- Input winding of a 10 VA isolation transformer: 220 V, 50 Hz, 58 mA, continuous.
- Core section 376 mm²; keep peak flux density at or below 1.5 T, and current density below 5 A/mm².
- Bobbin, from its axis: tube 17.9 mm wide at its middle and 25.8 mm long, flanges 9.33 mm apart at the middle. A groove for the start wire lies in one flange at x = 4.1 mm, on the front.
- Room: 30 mm wide, including a 0.2 mm wrap a side.
- Front: a pad, the joints and a 2.6 mm thick thermal fuse must fit between the coil and 20.8 mm from the axis.
- Joints at x = 8.8 mm, 19.5 mm in front of the axis: the start at mid-height, the finish 3.4 mm from it on a 0.5 mm fuse leg.
- 100,000 a year.

1,900 turns give 220 / (4.44 × 50 × 1,900 × 0.000376) = 1.39 T. Wire of 0.13 mm has 0.0133 mm², so 58 mA is 4.4 A/mm². Over its enamel it measures at most 0.150 mm and fills 71% of the 5.04 × 9.33 mm beside the tube. That is practical for random winding on a multi-spindle machine, with varnish to fix the turns later.

The coil is 28 mm wide, which leaves 0.8 mm a side for bulging after the wrap. The front is held flat at 18 mm from the axis, so pad, joints and fuse have their 2.8 mm. The rear may belly out to 19.4 mm.

A single 0.13 mm wire breaks easily, so each end is skeined from three strands to about 0.3 mm. The start leaves through the flange groove and turns back in a loop before its joint, so it lies slack. The finish comes round the pad's end and is wound on the fuse leg, which makes the outermost layer the live end.

The part in OpenSCAD (millimetres):

```openscad
// Primary coil.

$fn = 96;
eps = 0.01;

CORE_W = 48;
STACK = 24;
TONGUE = CORE_W / 3;
WINDOW_H = CORE_W / 2;
DRAFT = 0.5;
SLOPE = tan(DRAFT);
BORE_W = TONGUE + 0.3;
BORE_L = STACK + 0.4;
PACK_H = WINDOW_H - 0.4;  // over both bobbins
WALL = 0.6;  // inner flanges and the shroud's floor
TUBE_WALL = 0.7;
TUBE_X = BORE_W / 2 + TUBE_WALL;
TUBE_Y = BORE_L / 2 + TUBE_WALL;
TUBE_R = 1;
ROOT_R = 0.3;  // inside corners
FLANGE_L = 42;
FLANGE_T = 1.2;
FLANGE_RISE = FLANGE_L / 2 * SLOPE;
SECTION = (PACK_H - WALL) / 2 - WALL - FLANGE_T;
GROOVE_X = 4.1;  // in the outer flange, for the winding's start
COIL_H = SECTION - 2 * FLANGE_RISE;
COIL_W = 28;
COIL_FLAT = 18;  // the face that carries the joints
COIL_R = 6;
BELLY = 19.4;  // the other face bulges
BELLY_RISE = 3;
TAPE = 0.2;
PAD_W = 25;
LEAD_D = 2.2;
LEAD_ROOM = LEAD_D + 2 * TAPE;  // with its anchor tape
LEAD_Y = COIL_FLAT + TAPE + LEAD_ROOM / 2;
TAIL_D = 0.3;  // wire ends, skeined from three strands
JOINT_D = 1.2;
JOINT_L = 2.5;
JOINT_X = 8.8;
LOOP = JOINT_L + 1;  // a wire turns back into its joint, so that it lies slack
INNER_ROW = -3.4;
PRIMARY_START = [JOINT_X, 0];
PRIMARY_FINISH = [JOINT_X, INNER_ROW];
FUSE_WIRE = 0.5;

// Outside of a bobbin's tube; its long walls have draft for the mould's slides.
module tube_outline(grow = 0) {
    x = TUBE_X;
    y = TUBE_Y;
    ridge = TUBE_X + TUBE_Y * SLOPE;
    offset(r = TUBE_R + grow)
        offset(delta = -TUBE_R)
            polygon([[x, y], [-x, y], [-ridge, 0], [-x, -y], [x, -y], [ridge, 0]]);
}

// Flat toward the leads (-y), straight in the core's windows, bulging on the free face.
module coil_outline() {
    belly_r = (pow(COIL_W / 2, 2) + pow(BELLY_RISE, 2)) / (2 * BELLY_RISE);
    offset(r = COIL_R)
        offset(delta = -COIL_R)
            intersection() {
                translate([-COIL_W / 2, -COIL_FLAT])
                    square([COIL_W, COIL_FLAT + BELLY + 1]);
                translate([0, BELLY - belly_r])
                    circle(belly_r, $fn = 360);
            }
}

// The tube's space in the winding, flared by the rounded edges at both ends
module tube_space(steps = 12) {
    linear_extrude(COIL_H, center = true)
        tube_outline();
    for (side = [0, 1])
        mirror([0, 0, side])
            for (i = [0 : steps - 1])
                hull()
                    for (a = [i, i + 1] * 90 / steps)
                        translate([0, 0, COIL_H / 2 - ROOT_R * (1 - sin(a))])
                            linear_extrude(eps)
                                tube_outline(ROOT_R * (1 - cos(a)));
}

// A point in the plane of the joints, moved outward from the pad's middle.
function on_pad(x, z, outward = 0) = [x + sign(x) * outward, -LEAD_Y, z];

function unit(v) = v / norm(v);

// Angle by which a path turns at its point i
function turn(p, i) =
    i == 0 || i == len(p) - 1 ? 0
    : acos(unit(p[i] - p[i - 1]) * unit(p[i + 1] - p[i]));

module rod(d, from, to) {
    v = to - from;
    translate(from)
        rotate([0, acos(v[2] / norm(v)), atan2(v[1], v[0])])
            translate([0, 0, -eps])
                cylinder(d = d, h = norm(v) + 2 * eps);
}

// Round wire through these points, bent on its own diameter.
module wire(d, points) {
    $fn = 48;
    last = len(points) - 1;
    for (i = [0 : last - 1]) {
        along = unit(points[i + 1] - points[i]);
        rod(d,
            points[i] + along * d * tan(turn(points, i) / 2),
            points[i + 1] - along * d * tan(turn(points, i + 1) / 2));
    }
    for (i = [1 : 1 : last - 1]) {
        u = unit(points[i] - points[i - 1]);
        v = unit(points[i + 1] - points[i]);
        inward = unit(v - u * (u * v));
        axis = cross(-inward, u);
        centre = points[i] - u * d * tan(turn(points, i) / 2) + inward * d;
        multmatrix([
            [-inward[0], u[0], axis[0], centre[0]],
            [-inward[1], u[1], axis[1], centre[1]],
            [-inward[2], u[2], axis[2], centre[2]],
            [0, 0, 0, 1]
        ])
            rotate_extrude(angle = turn(points, i))
                translate([d, 0])
                    circle(d = d);
    }
}

// One wire wound round another and soldered; a plain barrel
module joint(at) {
    translate(on_pad(at[0], at[1]))
        rotate([0, 90, 0])
            cylinder(d = JOINT_D, h = JOINT_L);
}

module coil(start, finish) {
    groove_z = (SECTION + TAIL_D) / 2;
    first_layer = -TUBE_Y - TAIL_D;
    loop = on_pad(start[0], start[1], LOOP);
    past_pad = on_pad(sign(finish[0]) * PAD_W / 2, finish[1], TAIL_D);

    difference() {
        linear_extrude(COIL_H, center = true)
            coil_outline();
        tube_space();
    }
    // The start runs from the first layer through the flange's groove, and down over the pad
    wire(TAIL_D, [
        [GROOVE_X, first_layer, 0],
        [GROOVE_X, first_layer, groove_z],
        on_pad(GROOVE_X, groove_z),
        on_pad(GROOVE_X, groove_z - JOINT_D),
        loop + [0, 0, JOINT_D],
        loop,
        on_pad(start[0], start[1], JOINT_L)
    ]);
    // The finish leaves the last layer round the pad's end
    wire(TAIL_D, [
        [past_pad[0], -TUBE_Y, past_pad[2]],
        past_pad,
        on_pad(finish[0], finish[1], JOINT_L)
    ]);
    joint(start);
    joint(finish);
}

difference() {
    coil(PRIMARY_START, PRIMARY_FINISH);
    // The finish is wound round the fuse's leg, so that the layer under the fuse is the live end
    translate(on_pad(PRIMARY_FINISH[0], PRIMARY_FINISH[1]) - [eps, 0, 0])
        rotate([0, 90, 0])
            cylinder(d = FUSE_WIRE, h = JOINT_L - TAIL_D + eps);
}
```
